An obstacle radar has to look ahead and 18° upward from the front of a drone's moulded plastic tank. The tank's face there leans 4° downward.

Datum: a point on the tank's face on its centreline; "up" runs along the face.
- Tank: two M5 threaded inserts, 40 mm left and right, 12 mm up. Their 12 mm flanges stand 2 mm proud. Moulding shrinkage shifts them by up to 0.7 mm.
- Radar: 68 x 68 x 14 mm, 90 g, with a flat back. Two M3 threads lie on its level midline, 20 mm left and right of its centre. Its lead leaves at the lower edge.
- The radar is screwed on first, from behind; then the unit goes onto the tank, with its screws reached from the front.
- Landing shocks of 3 g, spray and washing.
- Only 300 a year.

Looking 18° up from a face that leans 4° down takes a 22° wedge. The load is tiny: 0.09 kg at 3 g is 2.6 N. At 300 a year no tool is worthwhile, so the wedge is printed in PA12 powder.

It is a hollow box, 66 mm square, with 3 mm walls and a 3 mm sloping face. The face stands 17 mm off the foot's back in the middle, about 30 mm at the lower edge and under 4 mm at the upper one. The back is fully open. Loose powder falls out there, and a key reaches the heads of the radar's two screws, which have 3.4 mm holes.

The hollow's floor is the lower wall, which the tank's lean tips 4° forward, away from the open back. Without a drain, over 26 mm that makes a pool 1.8 mm deep, about 1.4 ml of spray or wash water. So the lower wall has a 6 mm drain hole in the middle of its front end, close behind the sloping face.

The foot is 92 x 70 x 3 mm, so it extends 13 mm beyond the box on each side. The tank screws sit there, clear of the radar, and can be driven from the front. Their 6.6 mm holes leave an M5 screw 0.8 mm of float all round, a little more than the inserts' scatter.

The part in OpenSCAD (millimetres):

```openscad
// Radar bracket. A hollow wedge that tips the radar upward.
//
// z = 0 is the foot's back, which lies on the inserts' flanges, 2 mm off the tank's face; y runs up the face.

$fn = 96;
eps = 0.01;

CLEAR_M3 = 3.4;

RADAR = [68, 68, 14];
RADAR_TILT = 22;
RADAR_FOOT = [92, 70, 3];
RADAR_SCREW_X = 40;
RADAR_SCREW_UP = 12;
RADAR_HOLES = 20;
RADAR_LIFT = 17;
RADAR_FOOT_HOLE = 6.6;
RADAR_DRAIN_D = 6;
RADAR_DRAIN_Z = 22.8;  // its front edge lies where the lower wall meets the sloping face, the hollow's lowest place

w = RADAR_FOOT[0];
h = RADAR_FOOT[1];
t = RADAR_FOOT[2];

// Places its children on the sloping face, z pointing out of it.
module radar_pad() {
    translate([0, 0, RADAR_LIFT]) rotate([-RADAR_TILT, 0, 0]) children();
}

// Keeps what lies at least `depth` below the sloping face.
module below_pad(depth = 0) {
    intersection() {
        union() children();
        radar_pad() translate([-100, -100, -200 - depth]) cube(200);
    }
}

module wedge() {
    below_pad() {
        linear_extrude(t) offset(r = 4) square([w - 8, h - 8], center = true);
        translate([-(RADAR[0] - 2) / 2, -(h - 4) / 2, 0])
            cube([RADAR[0] - 2, h - 4, 40]);
    }
}

module hollow() {
    below_pad(t)
        translate([-(RADAR[0] - 2 - 2 * t) / 2, -(h - 4 - 2 * t) / 2, -eps])
            cube([RADAR[0] - 2 - 2 * t, h - 4 - 2 * t, 40 + eps]);
}

difference() {
    wedge();
    hollow();

    for (x = [-RADAR_SCREW_X, RADAR_SCREW_X])
        translate([x, RADAR_SCREW_UP, -eps])
            cylinder(d = RADAR_FOOT_HOLE, h = t + 2 * eps);

    for (x = [-RADAR_HOLES, RADAR_HOLES])
        radar_pad() translate([x, 0, -t - eps])
            cylinder(d = CLEAR_M3, h = t + 2 * eps);

    // through the lower wall
    translate([0, 2 - h / 2 - eps, RADAR_DRAIN_Z]) rotate([-90, 0, 0])
        cylinder(d = RADAR_DRAIN_D, h = t + 2 * eps);
}
```
